- The swinging half of a costume handcuff: it goes round the wrist and latches in a lock case.
- Datum: its pivot, x toward the case.
- Pivot pin: 5.85 mm, with a 12 mm shim ring, 1 mm thick, on each side. The plates are 5.24 mm apart; leave 0.2 mm of end play.
- Guides 62 mm out are 3.44 mm apart; leave 0.2 mm a side.
- Pawl, pivoted at (71.6, 5.3): two teeth 2.65 degrees apart about the datum, flanks between 65.7 and 63.3 mm radius. Lifted, they clear 65.5 mm.
- The bow must swing right through the case, within that radius.
- Fixed cheek opposite: 24.8 mm inside radius about (32, -3).
- At least 8 latched positions, the first a full click.
- Load: 150 N outward at mid-bow.
- Skin contact, sweat. 400,000 a year.

Swinging right through fixes the arm's form: an arc about the pivot, with all crests at 65 mm. Eleven teeth at the pawl's 2.65 degrees give steps of 3.0 mm. They are 1.3 mm deep with 0.5 mm rounding, and the last ramp runs down to the point so that the first click holds.

The guides and shims both call for 3.04 mm of thickness. I blank the bow from S355 strip and chrome it.

The pawl's force runs along the line from its tooth to its own pivot, which passes 51 mm from the bow's pivot and 43 mm from the middle of the crown. The pawl takes 150 × 31.6 / 51 = 93 N. At the crown, 7.3 mm wide, that bends the bow with 93 × 43 = 4,000 N mm, or 150 MPa over the 26.7 mm³ that its rounded edges leave. Plain strip bears this without hardening.

The eye is 12.2 mm across, with a 6 mm hole. Between their rounded edges it is flat from 6.6 to 11.6 mm across, which backs all of the shim but the inner 0.3 mm and the outer 0.2 mm. The inside of the bow has 28 mm radius, a little more than the cheek, and all corners in plan are rounded. So are the edges along both faces, by 0.3 mm: blanking leaves them sharp, with a burr on one side, against the wrist. The blanks are tumbled to this radius before they are chromed.

CAD program (CadQuery, mm):

```python
"""Bow."""

import math

import cadquery as cq

THICK = 3.04  # 11 gauge, cold-rolled to 0.06 either way: bow
SHIM_BORE = 6
CORNER = 0.7  # usual radius of a small corner
BOW_AT = cq.Vector(0, 0)
BOW_HOLE = SHIM_BORE
BOW_OUT, BOW_OUT_R, BOW_IN, BOW_IN_R = cq.Vector(31, -8.3), 37, cq.Vector(31.6, -6.6), 28
SHOULDER_R, SHOULDER_SWEEP, SPUR_ANGLE, SPUR_R = 48, 26, 27.3, 2.2
ARM_R, CREST_R, ARM_BLEND = 55.8, 65, 14
BELLY_FROM, BELLY_R, POINT_R = -16.5, 16, 1.8
POINT = (62.7, -29.1)  # radius and angle: the last ramp runs down to it, so the first click is a full one
BOW_EYE_R = 6.1
EDGE_R = 0.3  # along both faces, which lie against the wrist: tumbled before chroming
TEETH, PITCH, FIRST_TOOTH, ROOT_R, TOOTH_R = 11, 2.65, 2.4, 63.7, 0.5  # 2.65 degrees are 3 mm
TOOTH = [(CREST_R, 0), (ROOT_R, -0.92), (ROOT_R, -1.61), (CREST_R, -2.13)]  # ramp, root, holding face


def polar(r, angle):
    return cq.Vector(r * math.cos(math.radians(angle)), r * math.sin(math.radians(angle)))


def crossing(r, center, radius):
    """Upper point where the circle r about the origin crosses the one about center."""
    d = center.Length
    turn = math.acos((r**2 + d**2 - radius**2) / (2 * r * d))
    return polar(r, math.degrees(math.atan2(center.y, center.x) + turn))


spur, point = polar(CREST_R, SPUR_ANGLE), polar(*POINT)
teeth = [polar(r, FIRST_TOOTH - k * PITCH + angle) for k in range(TEETH) for r, angle in TOOTH]
teeth.append(polar(CREST_R, FIRST_TOOTH - TEETH * PITCH))
wrist = crossing(ARM_R, BOW_IN, BOW_IN_R)
eye_in = crossing(BOW_EYE_R, BOW_IN, BOW_IN_R)
eye_out = crossing(BOW_EYE_R, BOW_OUT, BOW_OUT_R)
back = BOW_OUT + cq.Vector(0, BOW_OUT_R)
shoulder = back - cq.Vector(0, SHOULDER_R) + polar(SHOULDER_R, 90 - SHOULDER_SWEEP)

# The belly's circle crosses the arm's twice, at BELLY_FROM and nearer the point: the corner is the latter
chord = polar(ARM_R, BELLY_FROM) - point
belly_at = (
    point
    + chord * 0.5
    + cq.Vector(chord.y, -chord.x).normalized() * math.sqrt(BELLY_R**2 - (chord.Length / 2) ** 2)
)
belly = polar(ARM_R, 2 * math.degrees(math.atan2(belly_at.y, belly_at.x)) - BELLY_FROM)

outline = (
    cq.Workplane("XY")
    .moveTo(eye_out.x, eye_out.y)
    .radiusArc(back, BOW_OUT_R)
    .radiusArc(shoulder, SHOULDER_R)
    .lineTo(spur.x, spur.y)
    .radiusArc(teeth[0], CREST_R)
)
for corner in teeth[1:] + [point]:
    outline = outline.lineTo(corner.x, corner.y)
outline = (
    outline.radiusArc(belly, BELLY_R)
    .radiusArc(wrist, -ARM_R)
    .radiusArc(eye_in, -BOW_IN_R)
    .threePointArc(polar(BOW_EYE_R, -90), eye_out)
    .close()
)

sketch = cq.Sketch().face(outline.val())
rounds = [([wrist], ARM_BLEND), ([spur], SPUR_R), ([shoulder], CORNER), ([point], POINT_R), ([belly], ARM_BLEND),
          (teeth, TOOTH_R), ([eye_in], ARM_BLEND), ([eye_out], THICK)]
for corners, r in rounds:
    sketch = (
        sketch.reset()
        .vertices()
        .filter(lambda v: min((v.Center() - corner).Length for corner in corners) < 0.001)
        .fillet(r)
        .reset()
    )

bow = (
    cq.Workplane("XY")
    .placeSketch(sketch)
    .extrude(THICK)
    .faces(">Z")
    .workplane(origin=BOW_AT)
    .hole(BOW_HOLE)
    .faces("|Z")
    .edges()
    .fillet(EDGE_R)
)

result = bow
```
